Your part is the hinge pin of a TV lift's column, which swings 90 degrees between level and upright a few times a day.

All positions are from the middle, along the axis. The carriage's cheeks have their inner faces at ±197.5 mm, each with a 26 mm hole. Covers fitted later close these holes, with their inner ends at ±198. Plain spherical bearings, 17 mm bore and 14 wide, are centred at ±177.5. The column's foot has 6 mm side plates centred at ±167, also bored 17, and a tube between them with an M5 screw at 80 that locks the pin to the foot.

The pin goes in last, from one side, through everything. Each side carries 2.2 kN in use, and 4 kN if the actuator gives its full rating. No lubrication in service. 150 a year.

Since it is pushed in through a cheek, two bearings and two plates, the pin can have no step: it is one plain diameter from end to end. I start from bright C45 bar, face and chamfer it in the lathe, then grind it to 16.95 mm. That is 0.05 under the bores, enough to slide through four of them in line. A 1 mm chamfer at each end finds the next bore.

It is 395 mm long, flush with the cheeks' inner faces, and the covers keep it there with 0.5 mm to spare at each end.

The load crosses from plate to bearing over 10.5 mm. At 2.2 kN that bends it with 23 N m; on 478 mm³ that is 48 MPa, and 88 at the actuator's full rating. The lock screw bears on the plain surface, so the pin turns with the foot and the motion stays in the bearings.

CAD program (FreeCAD, mm):

```python
"""Pivot shaft, along z. One end is at z = 0, so the middle, from which the brief measures, is at z = 197.5."""

import FreeCAD as App
import Part
from FreeCAD import Vector

SHAFT_D = 17
SHAFT_PLAY = 0.05
SHAFT_LONG = 395


def ring(steps, edge=0.5):
    """A turned half section from z = 0 up: steps are (diameter, length), and both ends are chamfered outside."""
    side, z = [], 0
    for d, long in steps:
        side, z = side + [(d / 2, z), (d / 2, z + long)], z + long
    first, last = side[0][0], side[-1][0]
    corners = [(0, 0), (first - edge, 0), (first, edge), *side[1:-1], (last, z - edge), (last - edge, z), (0, z)]
    points = [Vector(x, 0, h) for x, h in corners]
    return Part.Face(Part.makePolygon(points + points[:1]))


shaft = ring([(SHAFT_D - SHAFT_PLAY, SHAFT_LONG)], 1).revolve(Vector(0, 0, 0), Vector(0, 0, 1), 360)

result = shaft
Part.show(result)
```
